Please design the fixed axle for a stacker's load wheel. Each truck has two, one in each support leg; 800 a year.

Datum is the middle of the leg, measured along the axle. The leg is 114 mm wide and 55 mm high, with a pocket for the wheel from -39 to +39 mm and a reamed 20 mm bore through both walls. The wheel turns on two sealed ball bearings of 20 mm bore, centred at ±28 mm. The axle itself must neither turn nor creep sideways.

Worst case is 6 kN on the wheel, with the truck fully loaded. A fork comes down over the leg, so nothing on the axle may stand more than 10 mm proud of either side. Floors are dry but dirty, and wheels get changed on site with hand tools.

Each bearing puts 3 kN on the pin, 20 mm from the middle of its wall. That is 60 N m, or 76 MPa in a 20 mm section, so plain C45 is enough without hardening: the bearings turn and the pin stands still.

It is turned between chuck and centre to 19.98 mm and 114 mm long, flush with the leg on both sides, with 1 mm chamfers to start it through the bearings. Zinc plating keeps it removable.

To lock it, a groove 17 mm in diameter and 9 mm wide lies 48 mm from the middle, inside one wall. A set screw from above is tightened against its floor and stops both turning and creep. The groove is outside the span between the bearings, where bending is greatest. An M5 thread in that end takes a keeper's screw, and also a screw to pull the pin out.

CAD program (OpenSCAD, mm):

```openscad
// Load pin.

$fn = 96;

LEG_HEAD_W = 114;
LOAD_W = 70;
LOAD_PIN = 20;
LOAD_SPACER = 4;
PITCH = 0.8;  // M5
eps = 0.01;

AXLE_LOCK_Y = (LEG_HEAD_W + LOAD_W) / 4 + LOAD_SPACER / 2;
LOCK_GROOVE = [LOAD_PIN - 3, AXLE_LOCK_Y - 4.5, AXLE_LOCK_Y + 4.5];

// A round bar along z, centred, with its end edges chamfered.
module rod(d, length, edge) {
    r = d / 2;
    h = length / 2;
    rotate_extrude()
        polygon([[0, -h], [r - edge, -h], [r, edge - h], [r, h - edge], [r - edge, h], [0, h]]);
}

// A ring from z0 to z1.
module sleeve(bore, outside, z0, z1) {
    translate([0, 0, z0])
        difference() {
            cylinder(d = outside, h = z1 - z0);
            translate([0, 0, -1])
                cylinder(d = bore, h = z1 - z0 + 2);
        }
}

// A blind tapped hole, down from the origin: the thread, then the drilled core and its tip.
module tapped(screw, length, pitch) {
    r = (screw - pitch) / 2;
    depth = length + 3 * pitch;
    rotate_extrude()
        polygon([
            [0, eps], [0, -depth - r / tan(59)], [r, -depth],
            [r, -length], [screw / 2, -length], [screw / 2, eps]
        ]);
}

module load_pin() {
    difference() {
        rod(LOAD_PIN - 0.02, LEG_HEAD_W, 1);
        sleeve(LOCK_GROOVE[0], LOAD_PIN + 1, LOCK_GROOVE[1], LOCK_GROOVE[2]);
        translate([0, 0, LEG_HEAD_W / 2])
            tapped(5, 11, PITCH);
    }
}

load_pin();
```
